Each of a drone's two headlamps needs a watertight body that carries its LED in the nose fairing. Datum: the fairing's inner face on the lamp's axis, z forward, in mm.

- Fairing: 2.3 thick, hole 23.4 across, about 33 across of free space behind. A rubber ring, 23 x 2, goes between body and fairing.
- Front: glass 21.6 x 3 seated at z 7.3, O-ring 17 x 1.5, and a ring with M23 x 0.75 thread that reaches back to z 2.3. The body must be held from behind while this ring is tightened.
- LED: round board 14.3 across and 1.6 thick, notched at its edge where the lead's wires come up, with a reflector 6.3 high on it, 8 W.
- Lead: 3 mm, from behind, 5 off the axis, potted.
- 1 MPa sea water outside; the heat must reach the water.
- 2,000 a year.

Heat and pressure both point to solid aluminium, and nearly every feature is round. So the body is turned from 6061-T6 bar and anodised.

Board and reflector stack to 7.9 mm, so the bore is 14.6 across and 8 mm deep, and the glass just clears the mirror. Behind the LED stays 7.3 mm of metal, cut by two grooves 1.5 mm wide down to an 18 mm core. They leave fins 4.5 mm deep in the water.

The glass rests on a land 17 mm across. Its O-ring lies outside that land in a step 1.1 mm deep, squeezed by a quarter.

A 27 mm shoulder sits 1.5 mm behind the fairing and presses the 2 mm rubber ring. That give lets the threaded ring bear on the glass instead of jamming on the fairing. Two 2.5 mm holes in the back, 13 mm apart, take a pin spanner. A 4.2 mm hole passes the lead and holds its resin.

The model, in build123d:

```python
"""Lamp body. z = 0 is the fairing's inner face; the shoulder presses the rubber ring against it."""

import math
from build123d import *

UP = (0, 0, 1)
DOWN = (0, 0, -1)
SIDES = (-1, 1)
DRAFT = 0.7
LAMP_D, LAMP_THREAD, LAMP_NECK, LAMP_BODY, LAMP_BORE, LAMP_DEPTH, LAMP_LAND, LAMP_CORD = 27, 23, 7.3, 8, 14.6, 8, 17, 1.5
LAMP_GLAND = 4.2
GLAND_R = 5
LAMP_PINS, LAMP_PIN = 13, (2.5, 3)  # holes for a pin spanner
LAMP_GROOVES, LAMP_GROOVE, LAMP_CORE = (2.8, 5.4), 1.5, 18  # cooling fins
CUSHION_GAP = 1.5


def slope(degrees):
    return math.tan(math.radians(degrees))


def peg(at, d, length, way=UP, draft=DRAFT):
    """A round core pin or boss: d across at its start, and wider along its way by the draft."""
    plane = Plane(at, z_dir=way)
    return Solid.make_cone(d / 2, d / 2 + length * slope(draft), length, plane) if draft else Solid.make_cylinder(d / 2, length, plane)


def turned(profile):
    """A profile of radius and height, revolved about z."""
    with BuildPart() as piece:
        with BuildSketch(Plane.XZ):
            Polygon(*profile, align=None)
        revolve(axis=Axis.Z)
    return piece.part


def nose_profile(thread, land, bore, top, cord):
    """The front end of the body, from the bore outward: a land for the glass, a step for its O-ring, the thread's chamfer."""
    step = top - 0.75 * cord
    return [(bore / 2, top), (land / 2, top), (land / 2, step), (thread / 2 - 0.6, step), (thread / 2, step - 0.6)]


def make_disc(d, thick, bore=0):
    return turned([(bore / 2, 0), (d / 2, 0), (d / 2, thick), (bore / 2, thick)])


floor, fin_gap = LAMP_NECK - LAMP_DEPTH, make_disc(LAMP_D + 1, LAMP_GROOVE, LAMP_CORE)
with BuildPart() as body:
    add(turned([*nose_profile(LAMP_THREAD, LAMP_LAND, LAMP_BORE, LAMP_NECK, LAMP_CORD), (LAMP_THREAD / 2, 1.5), (LAMP_THREAD / 2 - 0.8, 1.5), (LAMP_THREAD / 2 - 0.8, 0),
                (LAMP_THREAD / 2, 0), (LAMP_THREAD / 2, -CUSHION_GAP), (LAMP_D / 2, -CUSHION_GAP), (LAMP_D / 2, -LAMP_BODY), (0, -LAMP_BODY), (0, floor), (LAMP_BORE / 2, floor)]))
    add(peg((GLAND_R, 0, floor), LAMP_GLAND, LAMP_BODY, DOWN, 0), mode=Mode.SUBTRACT)
    add([peg((0, side * LAMP_PINS / 2, -LAMP_BODY), *LAMP_PIN, UP, 0) for side in SIDES], mode=Mode.SUBTRACT)
    with Locations(*((0, 0, -depth - LAMP_GROOVE) for depth in LAMP_GROOVES)):
        add(fin_gap, mode=Mode.SUBTRACT)

result = body.part
```
